Here is the last gear of a toy's walking drive, which must also be half of its overload clutch. It turns freely on a 3 mm steel crankshaft and should let go near 55 mN m, the same both ways. Normal speed is 60 rpm, in grease.

Datum: the front face of the clutch hub, with distances counted back toward the spring.

- Clutch hub, acetal, fixed on the shaft: 13.2 mm diameter, reaching from 0 to −1.8. Its face has twelve radial grooves from radius 4.2 to the rim, 0.4 deep, 0.6 wide at the floor, with 45° sides.
- Spring: 4.8 mm outside, ends at 3.9, pushes with 4.4 N and stiffens by 2 N/mm.
- Driving pinion, acetal: 9 teeth, module 0.5, 20°, shifted out 0.3 module, 11.25 mm away, from −1.5 to 1.8. Ratio 4:1.
- The wheel beside that pinion passes 3.4 mm from the shaft's axis, from 1.8 to 3.4.

We build 100,000 toys a year with one in each.

Thirty-six teeth follow from the ratio. The gear is moulded in PA6, because it rubs on acetal both at the pinion and in the clutch.

To save length, the clutch sits inside the gear. A cup of 13.8 mm, 1.3 mm deep, takes the hub with 0.3 mm round it and leaves a 1.3 mm rim under the teeth. On its floor stand twelve ridges that match the grooves, 0.4 mm high with 45° flanks, so it slips alike in both directions.

To lift, the gear must push back the spring and also slide along the pinion's teeth and the shaft, which each press on it with slip torque ÷ 8.5 mm. So slip torque is spring force ÷ [(1 − µ)/(1 + µ)/5.5 mm − 2µ/8.5 mm], where 5.5 mm is the ridges' mean radius. If the spring ended at 3.9, it would give 5.2 N with the ridges lifted, and µ = 0.1 in grease would make only 42 mN m, so the clutch would let go 13 mN m too early. The gear therefore presses it back 0.85 mm further, to 4.75. At 2 N/mm it then pushes with 6.1 N seated and 6.9 N lifted, which makes 55 mN m. Lifted, the spring is pressed by 3.45 mm in all, and its designer is asked to allow for that. Dry, at µ = 0.3, it would hold to over 200 mN m, so the ridges, teeth and bore must all be greased at assembly. As µ in grease is an estimate, the slip torque has to be measured.

A boss reaches back 4.75 mm to the spring. At 5.4 mm diameter it passes the neighbouring wheel by 0.7 mm. It also lengthens the 3.1 mm bore, which steadies the gear on its shaft. The web is 1 mm thick and leaves 0.4 mm to that wheel when the gear lifts.

The model, in build123d:

```python
"""Output gear. It runs loose on the crankshaft, and a spring presses its face teeth into the clutch hub. Under overload, either way round, it rides out of them.
The shaft's axis is z. The datum, the hub's grooved face, lies at z = 4, and the spring lies toward -z."""

import math
from build123d import *

RIB_DRAFT = 0.7
LEAD_IN = 0.3
CLOSE_PLAY = 0.1  # on the diameter of the bore
MODULE, SHIFT, BACKLASH = 0.5, 0.3, 0.08
OUTPUT_TEETH = 36
CRANKSHAFT_D = 3
CRANK_HUB_D = 5.4
CRANK_HUB_X = 5.9


def tan(degrees):
    return math.tan(math.radians(degrees))


def polar(radius, degrees, centre=(0, 0)):
    return centre[0] + radius * math.cos(math.radians(degrees)), centre[1] + radius * math.sin(math.radians(degrees))


def flipped(points):
    """The same corners on the other side of the centre line."""
    return [(-p[0], *p[1:]) for p in reversed(points)]


def both(points):
    """A symmetric line of corners from its half."""
    return flipped([p for p in points if p[0]]) + list(points)


def beside(points, by, closed):
    """Corners moved square to their edges, to the right of the way they run."""
    flat, moved = [Vector(*p[:2]) for p in points], []
    for k, here in enumerate(flat):
        ways = [(b - a).normalized() for a, b in ((flat[k - 1], here), (here, flat[(k + 1) % len(flat)]))]
        if not closed and k in (0, len(flat) - 1):
            ways = [ways[k == 0]] * 2
        mitre = (ways[0] + ways[1]) / (1 + ways[0].dot(ways[1]))
        moved.append((here.X + by * mitre.Y, here.Y - by * mitre.X, ways[0].cross(ways[1]).Z))
    return moved


def grown(outline, by):
    """An outline of corners (u, v, radius), larger all round."""
    turn = math.copysign(1, sum(a[0] * b[1] - a[1] * b[0] for a, b in zip(outline, [*outline[1:], outline[0]])))
    return [(u, v, max(p[2] + by * math.copysign(1, bend * turn), 0.1) if p[2:] and p[2] else 0) for p, (u, v, bend) in zip(outline, beside(outline, by * turn, True))]


def wire(outline, height=0):
    """A closed wire through corners (u, v, radius)."""
    at, runs = [Vector(p[0], p[1], height) for p in outline], []
    for k, p in enumerate(outline):
        if p[2:] and p[2]:
            a, b = (at[k - 1] - at[k]).normalized(), (at[(k + 1) % len(at)] - at[k]).normalized()
            half = math.radians(a.get_angle(b) / 2)
            runs.append([at[k] + a * (p[2] / math.tan(half)), at[k] + (a + b).normalized() * (p[2] / math.sin(half) - p[2]), at[k] + b * (p[2] / math.tan(half))])
        else:
            runs.append([at[k]])
    edges = []
    for run, after in zip(runs, runs[1:] + runs[:1]):
        if len(run) == 3:
            edges.append(Edge.make_three_point_arc(*run))
        edges.append(Edge.make_line(run[-1], after[0]))
    return Wire(edges)


def prism(plane, outline, start, end, draft=0.0):
    """An outline extruded along the plane's normal; with draft it narrows toward the end."""
    if not draft:
        return plane * Solid.extrude(Face(wire(outline, start)), (0, 0, end - start))
    return plane * Solid.make_loft([wire(outline, start), wire(grown(outline, -abs(end - start) * tan(draft)), end)], ruled=True)


def peg(plane, at, diameter, start, end, draft=0.0):
    """A round boss or hole along the plane's normal; with draft it narrows toward the end."""
    base = Plane(plane.from_local_coords((*at, start)), x_dir=plane.x_dir, z_dir=plane.z_dir * math.copysign(1, end - start))
    length = abs(end - start)
    return Solid.make_cone(diameter / 2, diameter / 2 - length * tan(draft), length, base) if draft else Solid.make_cylinder(diameter / 2, length, base)


def bore(plane, at, diameter, mouth, end, draft=0.0):
    """The cutter of a hole with a lead-in at its mouth."""
    radius, way = diameter / 2, math.copysign(1, end - mouth)
    return turned(plane, at, [(0, mouth - way * 0.2), (radius + LEAD_IN, mouth - way * 0.2), (radius + LEAD_IN, mouth), (radius, mouth + way * LEAD_IN), (radius - abs(end - mouth) * tan(draft), end), (0, end)])


def turned(plane, at, profile):
    """A profile of (radius, height) revolved about the plane's normal."""
    face = Face(Wire.make_polygon([(0, r, h) for r, h in profile]))
    return plane * Pos(*at) * Solid.revolve(face, 360, Axis.Z)


OUTPUT_X = (3, 4, 5.3)
CLUTCH_R, CLUTCH_BAND, CLUTCH_TEETH, CLUTCH_LIFT, CLUTCH_LAND = 6.9, (4.4, 6.6), 12, 0.4, 0.6  # the cup, and its face teeth with both flanks at 45 degrees
CLUTCH_FITTED = 5.15  # the spring's length with the ridges seated: 6.1 N, and 6.9 N lifted


def tooth_outline(count, shift):
    """Involute teeth of 20 degrees, the first along x; a pinion's tips are cut back, to keep a land."""
    pitch = MODULE * count / 2
    base, tip, root = pitch * math.cos(math.radians(20)), pitch + MODULE * ((0.9 if shift > 0 else 1) + shift), pitch - MODULE * (1.25 - shift)

    def half(radius):
        roll = math.acos(min(base / radius, 1))
        return math.degrees((math.pi / 2 + 2 * shift * tan(20) - BACKLASH / MODULE / 2) / count + tan(20) - math.radians(20) - math.tan(roll) + roll)

    start, edges = max(base, root), []
    for k in range(count):
        rise, fall = ([polar(r, 360 * k / count + way * half(r)) for r in (start, (start + tip) / 2, tip)] for way in (-1, 1))
        floor = [polar(root, 360 * k / count + half(root)), polar(root, 360 * (k + 1) / count - half(root))]
        gap = [fall[0], *floor, polar(start, 360 * (k + 1) / count - half(start))] if start > root else floor
        edges += [Edge.make_three_point_arc(*rise), Edge.make_line(rise[2], fall[2]), Edge.make_three_point_arc(*fall[::-1]), *(Edge.make_line(a, b) for a, b in zip(gap, gap[1:]))]
    return Face(Wire(edges))


def teeth(count, start, end):
    """Pinions are shifted out and wheels in, so that the centres stay standard."""
    return Solid.extrude(Pos(0, 0, start) * tooth_outline(count, SHIFT if count < 12 else -SHIFT), (0, 0, end - start))


def clutch_teeth(inside, outside):
    floor, top = OUTPUT_X[1], CLUTCH_LAND / 2
    ridge = prism(Plane.YZ, both([(top + CLUTCH_LIFT + 0.2, floor - 0.2), (top, floor + CLUTCH_LIFT)]), inside, outside)
    return [Rot(0, 0, 360 * k / CLUTCH_TEETH) * ridge for k in range(CLUTCH_TEETH)]


back, floor, rim = OUTPUT_X
with BuildPart() as gear:
    add([teeth(OUTPUT_TEETH, back, rim), peg(Plane.XY, (0, 0), CRANK_HUB_D, back, CLUTCH_FITTED - CRANK_HUB_X, RIB_DRAFT)])
    add(peg(Plane.XY, (0, 0), 2 * CLUTCH_R, floor, rim), mode=Mode.SUBTRACT)
    add(clutch_teeth(CLUTCH_BAND[0], CLUTCH_R + 0.2))
    add(bore(Plane.XY, (0, 0), CRANKSHAFT_D + CLOSE_PLAY, floor, -1), mode=Mode.SUBTRACT)

result = gear.part
```
